This is the middle body of a small servo motor: it holds the stator, joins the front flange to the rear shield 92 mm behind it, and sheds about 26 W into still air at 40 °C with its own temperature below 100 °C; 1,500 are needed a year. Measured from its front face, with angles seen from the rear, it takes a 73.96 x 6 flange spigot with an O-ring, M4 screws on an 85 circle at 35 degrees and every 90, and a 3 mm dowel at radius 40.4, 45 degrees; a steel stack, 75.10 to 75.12 across and 25 long, that starts at 36.6 and reacts 2.1 N m; and at the rear a 74.96 x 6 spigot with an O-ring, M4 screws on an 83 circle at 58, 122, 212 and 328 degrees, and a dowel at radius 40.4, 135 degrees. M6 bolts with 12 mm washers stand at the corners on a 100 circle, and the room is 100 mm square.

Shedding 26 W without a fan calls for aluminium and surface, and nothing but the bore and the end holes changes along the length. So the housing is sawn from a 6063-T6 extrusion, 89 mm square, with eight gaps 4.5 deep on each side. The corners are cut back to a land 43.3 from the axis, which leaves 6.7 to the bolt centres for the washers.

The stator's bore, 75 H7, runs on to the rear face and is the rear spigot's seat too, so one cut aligns both. The front seat is 74, and the 0.5 step between them stops the stack at 36.6. The stack goes in with the housing hot. At the tightest fit the wall stretches by up to 0.12 / 75, or 110 MPa on average. Under the middle fin gaps it is only about 2.5 thick and sees more, near the alloy's yield of about 170, so this fit has to be tested.

The dowel holes are 3.1, a slip fit, and leave 1.4 of metal to the land.

The model, in CadQuery:

```python
"""Housing."""

from math import cos, radians, sin, tan
import cadquery as cq

FRAME = 89
FIN_SPAN = 56.5  # over the two thick fins of a side
CORNER_LAND = 33
FIN_PITCH, FIN_GAPS, FIN_DEPTH = 6.35, 8, 4.5
GAP_MOUTH, GAP_ROOT = 4.6, 3.8
FIN_TIP_R, FIN_ROOT_R = 0.6, 1
LEAD_IN = 0.5
M4_DRILL = 3.3
M4_TAP_DEPTH, M4_DRILL_DEPTH = 10, 12.5
DOWEL_RADIUS = 40.4
DOWEL_HOLE_DEPTH = 6.5
DOWEL_SLIP_D = 3.1
DOWEL_DRILL, DOWEL_DRILL_DEPTH = 2.8, 7
FRONT_DOWEL_ANGLE = 45
REAR_DOWEL_ANGLE = 135
FLANGE_T = 10.9
FRONT_SCREW_PCD, FRONT_SCREW_ANGLE = 85, 35
FRONT_SEAT_D = 74
HOUSING_L = 92
REAR_SCREW_PCD, REAR_SCREW_ANGLES = 83, (58, 122, 212, 328)
STATOR_D = 75
X_STACK = 47.5


def polar(radius, angle):
    return radius * cos(radians(angle)), radius * sin(radians(angle))


FRONT_SCREWS = [polar(FRONT_SCREW_PCD / 2, FRONT_SCREW_ANGLE + 90 * k) for k in range(4)]
REAR_SCREWS = [polar(REAR_SCREW_PCD / 2, a) for a in REAR_SCREW_ANGLES]
FRONT_DOWEL, REAR_DOWEL = polar(DOWEL_RADIUS, FRONT_DOWEL_ANGLE), polar(DOWEL_RADIUS, REAR_DOWEL_ANGLE)


def turned(points):
    """A solid of revolution about z from its half section, as (diameter, z)."""
    return cq.Workplane("XZ").polyline([(d / 2, z) for d, z in points]).close().revolve(360, (0, 0), (0, 1))


def blind_hole(d, depth, drill, drill_depth):
    """A tapped or reamed hole with its drilled lead and point, from z = 0 down."""
    point = drill / 2 / tan(radians(70))
    return turned([(0, 0), (d, 0), (d, -depth), (drill, -depth), (drill, -drill_depth), (0, -drill_depth - point)])


def m4_hole():
    return blind_hole(4, M4_TAP_DEPTH, M4_DRILL, M4_DRILL_DEPTH)


def dowel_hole(d):
    return blind_hole(d, DOWEL_HOLE_DEPTH, DOWEL_DRILL, DOWEL_DRILL_DEPTH)


def on_face(points, z, facing):
    """Places on an end face whose z points out of the metal: facing -1 to the front, 1 to the rear."""
    return [cq.Location((u, v, z), (0 if facing > 0 else 180, 0, 0)) for u, v in points]


def finned_body(land=CORNER_LAND):
    """The finned extrusion, its corners cut back for the mounting bolts."""
    tip, root = FRAME / 2, FRAME / 2 - FIN_DEPTH
    b = FIN_SPAN / 2
    side = [(tip, -b)]
    for i in range(FIN_GAPS):
        y = (i - (FIN_GAPS - 1) / 2) * FIN_PITCH
        side += [(tip, y - GAP_MOUTH / 2), (root, y - GAP_ROOT / 2), (root, y + GAP_ROOT / 2), (tip, y + GAP_MOUTH / 2)]
    side += [(tip, b), (land, b), (b, land)]

    outline = []
    for _ in range(4):
        outline += side
        side = [(-y, x) for x, y in side]

    body = cq.Workplane("XY").polyline(outline).close().extrude(HOUSING_L)
    for level, radius in ((root, FIN_ROOT_R), (tip, FIN_TIP_R)):
        body = (
            body.edges("|Z")
            .filter(lambda e: abs(max(abs(e.Center().x), abs(e.Center().y)) - level) < 0.001)
            .fillet(radius)
        )
    return body


shoulder = X_STACK - FLANGE_T
# front spigot seat, stator shoulder, and the stator's bore, which is the rear spigot's seat too
result = finned_body().cut(
    turned([(0, 0), (FRONT_SEAT_D + 2 * LEAD_IN, 0), (FRONT_SEAT_D, LEAD_IN), (FRONT_SEAT_D, shoulder), (STATOR_D, shoulder),
            (STATOR_D, HOUSING_L - LEAD_IN), (STATOR_D + 2 * LEAD_IN, HOUSING_L), (0, HOUSING_L)])
)
for place in on_face(FRONT_SCREWS, 0, -1) + on_face(REAR_SCREWS, HOUSING_L, 1):
    result = result.cut(cq.Workplane(obj=m4_hole().val().moved(place)))
for place in on_face([FRONT_DOWEL], 0, -1) + on_face([REAR_DOWEL], HOUSING_L, 1):
    result = result.cut(cq.Workplane(obj=dowel_hole(DOWEL_SLIP_D).val().moved(place)))
```
